This cover closes the lower flank of a driverless vehicle and carries its light bar. It comes off whenever the battery is changed.

Datum: the cover's outer face, its mid-length, and the top of the chassis floor plate.

- The floor plate's edge lies 7 mm in from the outer face.
- M6 threads at ±352 mm along and 70 mm up, in posts that can be set against the cover's back.
- Light bar: 940 long, 18 wide, 28 high, 420 g, glued on with its underside 136 mm up. Nothing may stand above it, as scanners look out there.
- Corner covers begin at ±505 mm.
- Near the floor plate, castors swing to within 17 mm of the outer face.
- Knocks from feet and pallets; dry indoor use.
- 48 a year.

A long, light panel that is handled often suits folded sheet: 2 mm 5052-H32, laser cut, bent twice and powder coated. It weighs about 0.9 kg. A moulding this long would never repay its tool at 48 a year.

The upper fold makes the ledge for the light bar. It is 22 mm deep, so the 18 mm bar sits with 2 mm to spare at front and back. The bend rounds off the first 4 mm, so the front 2 mm of the bar overhangs the curve, with a gap of 0.54 mm at most, and the glue holds on the 16 mm behind it. The lower fold rests on the floor plate's edge. It is only 14 mm deep: 7 mm of it lies on the plate, and it stays 3 mm clear of the swinging castors. Together the folds stiffen a face 136 mm high.

The length is 1006 mm, which leaves a 2 mm seam at each corner cover. Two 7 mm holes take the M6 screws and give 1 mm of play to even out the seams. With only two screws the cover is quick to remove.

CAD program (CadQuery, mm):

```python
"""Low side cover."""

import cadquery as cq


def both(*values):
    return [side * value for value in values for side in (-1, 1)]


SKIRT_Z = 30
LEDGE_Z = 172
FLOOR_T = 6
FLOOR_Z = SKIRT_Z + FLOOR_T
COVER_T = 2
LEDGE = 22
COVER_LIP = 14
CORNER_Y = 505
SEAM = 2
LOW_SIDE_SCREWS = both(352)
GUSSET_SCREW = 70

LOW_H = LEDGE_Z - FLOOR_Z
SIDE_L = 2 * (CORNER_Y - SEAM)


def folded(length, height, foot, head):
    """A channel of cover sheet: its face lies on z = 0, and the flanges at y = 0 and y = height stand up."""
    bend = 2 * COVER_T
    return (
        cq.Workplane("YZ")
        .moveTo(0, foot)
        .lineTo(0, bend)
        .tangentArcPoint((bend, 0), relative=False)
        .lineTo(height - bend, 0)
        .tangentArcPoint((height, bend), relative=False)
        .lineTo(height, head)
        .lineTo(height - COVER_T, head)
        .lineTo(height - COVER_T, bend)
        .tangentArcPoint((height - bend, COVER_T), relative=False)
        .lineTo(bend, COVER_T)
        .tangentArcPoint((COVER_T, bend), relative=False)
        .lineTo(COVER_T, foot)
        .close()
        .extrude(length / 2, both=True)
    )


def make_low_side_cover():
    return (
        folded(SIDE_L, LOW_H, COVER_LIP, LEDGE)
        .copyWorkplane(cq.Workplane("XY", origin=(0, 0, COVER_T)))
        .pushPoints([(x, GUSSET_SCREW) for x in LOW_SIDE_SCREWS])
        .hole(7, COVER_T)
    )


result = make_low_side_cover()
```
